On the front of a medical cabinet, a small turret lets staff pick one of four light-guide fittings. It must sit behind the panel's face so that passing trolleys don't catch it. You are designing the recess that holds it.

Datum is the panel's outer face. The panel is 2 mm sheet with a 70.4 mm hole, and its front must show no fasteners. The turret is 56 mm across and 12.1 mm high, base included. It mounts by a central M12 stud, 12 mm long, with a 6 mm nut behind. A light tube 10 mm across leaves its base 17 mm above the centre and runs 22 mm back. Fingers turn the turret from the front.

Plugging in a guide pushes with up to 100 N. The guide ends get hot, and the recess is wiped out with disinfectant. We need 50 a year.

A round recess with a flange is a turned cup. Aluminium 6061 does not soften beside hot guide ends, and anodising bears the disinfectant.

The floor lies 14 mm behind the panel's face, so the 12.1 mm turret ends 1.9 mm inside. The wall opens from 60 mm at the floor to 67 mm at the mouth. That gives fingertips more room in front and leaves no undercut to clean.

The 70 mm body fills the panel's hole. Behind the sheet a flange 82 mm across and 3 mm thick is bonded on, so nothing shows in front. A 100 N push loads that bond in tension over about 1,390 mm², or 0.07 MPa on average.

The floor is 3 mm thick. The 12 mm stud then stands 9 mm out behind, enough for its 6 mm nut. A 12.2 mm hole takes the stud and a 10.2 mm hole the light tube.

The part in build123d (millimetres):

```python
"""Port bezel."""

from build123d import *

LEAD_IN = 0.4  # chamfer on the flange's rear outer edge
PANEL_T = 2
PORT_D = 70
PORT_DEPTH = 14
PORT_R = 17
TURRET_STUD = 12
LIGHT_TUBE = (10, 22)


def outline(points, plane=Plane.XY, chamfers=False):
    """A polygon; a third number rounds that corner, or chamfers it."""
    with BuildSketch() as sketch:
        Polygon(*[p[:2] for p in points], align=None)
        for u, v, size in (p for p in points if len(p) > 2 and p[2]):
            corner = sketch.vertices().sort_by_distance((u, v, 0))[0]
            chamfer(corner, size) if chamfers else fillet(corner, size)
    face = sketch.sketch.face()
    return plane * (face if face.normal_at().Z > 0 else -face)


def half_section(points):
    """The (r, z) section of a turned piece; a third number chamfers that corner."""
    return outline(points, Plane.XZ, chamfers=True)


r, hole = PORT_D / 2, TURRET_STUD / 2 + 0.1
with BuildPart() as bezel:
    revolve(half_section([(r - 1.5, 0), (r, 0), (r, -PANEL_T), (r + 6, -PANEL_T), (r + 6, -PANEL_T - 3, LEAD_IN), (r, -PANEL_T - 3), (r, -PORT_DEPTH - 3, 1), (hole, -PORT_DEPTH - 3), (hole, -PORT_DEPTH), (r - 5, -PORT_DEPTH)]), Axis.Z)
    with Locations((0, PORT_R)):
        Hole(LIGHT_TUBE[0] / 2 + 0.1)

result = bezel.part
```
